The front corner posts of a cart's equipment frame carry panels, lamps, tag readers and a camera boom each. Design the post; left and right should be the same piece.

Heights are from its foot. It stands on a welded foot plate and ends at 1677 mm. Welded rails 30 mm wide meet its inner and rear faces.

- Front: panel on M6 rivet nuts (9 mm body) at 179, 545 and 862; lamp bracket on 4.2 mm tapping screws at 1381 and 1409.
- Rear: reader bracket on tapping screws at 1467 and 1512.
- Outer side: panel on tapping screws at 52, 312, 592 and 832; junction box on M6 bolts right through at 1452 and 1492; boom hinge on M8 bolts at 1534 and 1606.

The boom's weight, with 100 N pushed down on its tip, bends the post outward with up to 110 N m. Damp air with ammonia, weekly hosing. 240 a year.

Everything bolts to flat faces at right angles, so a square tube is the natural post: 30 x 30 x 2 mm in S235, sawn to 1677 mm, drilled, and notched at the foot. It matches the rails' width and welds to them flush.

All holes lie on the faces' centrelines. Those for the outer side go through both side walls, so the same piece serves left and right. Tapping screws get 3.2 mm pilots and rivet nuts 9 mm holes, in one wall only where one face is used.

Through bolts would crush a tube. The junction box therefore gets 10.2 mm holes for welded-in sleeves, and the hinge 14 mm holes for welded-in M8 bosses. At those 14 mm holes, even with the bosses ignored, the section modulus is about 1080 mm³, so 110 N m gives 102 MPa, under half the yield of S235.

Paint on the welded frame keeps the ammonia off the outside, but not off the bore. The four side panel pilots in the inner wall stay open, and the foot plate closes the tube below, so without a drain hosing water would stand 50 mm deep in the post, up to the lowest pilot. A notch, 8 mm wide and 8 mm high, in the middle of the rear wall's lower edge lets it out over the foot plate; the foot's weld leaves it open. A drain alone leaves the bore bare, so after painting, and before the rivet nuts go in, cavity wax is sprayed in through the notch, the rivet nut holes and the open top.

CAD program (FreeCAD, mm):

```python
"""Upright. Holes go through both side walls, so that one piece serves left and right."""

import FreeCAD as App
import Part
from FreeCAD import Vector

PILOT = 3.2
SLEEVE_HOLE = {6: 10.2, 10: 16}
BOSS_HOLE = 14


def both(size):
    return (-size, size)


DECK = 200
TUBE = 30
UPRIGHT_WALL = 2
FRAME_TOP = 1885
FOOT_T = 8
FRAME_BOTTOM = DECK + FOOT_T
PANEL_SCREW_ZS = (387, 753, 1070)
SIDE_SCREW_ZS = (260, 520, 800, 1040)
RIVET_NUT_D = 9
HINGE_Z = 1800
HINGE_BOLT_ZS = (-58, 14)
JUNCTION_BOLT_ZS = (1660, 1700)
READER_SCREW_ZS = (1675, 1720)
CAGE_Z = 1603
CAGE_SCREW_ZS = both(14)
DRAIN = 8  # width and height of the notch at the foot
AXES = {"x": Vector(1, 0, 0), "y": Vector(0, 1, 0)}


def holes(axis, points, d, start, end):
    way = AXES[axis]
    return [Part.makeCylinder(d / 2, end - start, point + way * start, way) for point in points]


def rounded_bar(size, radius, start, end):
    bar = Part.makeBox(size, size, end - start, Vector(-size / 2, -size / 2, start))
    corners = [e for e in bar.Edges if e.BoundBox.ZLength > (end - start) / 2]
    return bar.makeFillet(radius, corners)


def square_tube(size, wall, start, end):
    outside = rounded_bar(size, 2 * wall, start, end)
    inside = rounded_bar(size - 2 * wall, wall, start, end)
    return outside.cut(inside)


def at(zs):
    return [Vector(0, 0, z - FRAME_BOTTOM) for z in zs]


upright = square_tube(TUBE, UPRIGHT_WALL, 0, FRAME_TOP - FRAME_BOTTOM)
cuts = holes("y", at(PANEL_SCREW_ZS), RIVET_NUT_D, -TUBE, 0)
cuts += holes("y", at(CAGE_Z + z for z in CAGE_SCREW_ZS), PILOT, -TUBE, 0)
cuts += holes("y", at(READER_SCREW_ZS), PILOT, 0, TUBE)
cuts += holes("x", at(SIDE_SCREW_ZS), PILOT, -TUBE, TUBE)
cuts += holes("x", at(JUNCTION_BOLT_ZS), SLEEVE_HOLE[6], -TUBE, TUBE)
cuts += holes("x", at(HINGE_Z + z for z in HINGE_BOLT_ZS), BOSS_HOLE, -TUBE, TUBE)
cuts.append(Part.makeBox(DRAIN, TUBE, 2 * DRAIN, Vector(-DRAIN / 2, 0, -DRAIN)))  # the foot's weld leaves this drain open, and cavity wax goes in here

result = upright.cut(cuts)
Part.show(result)
```
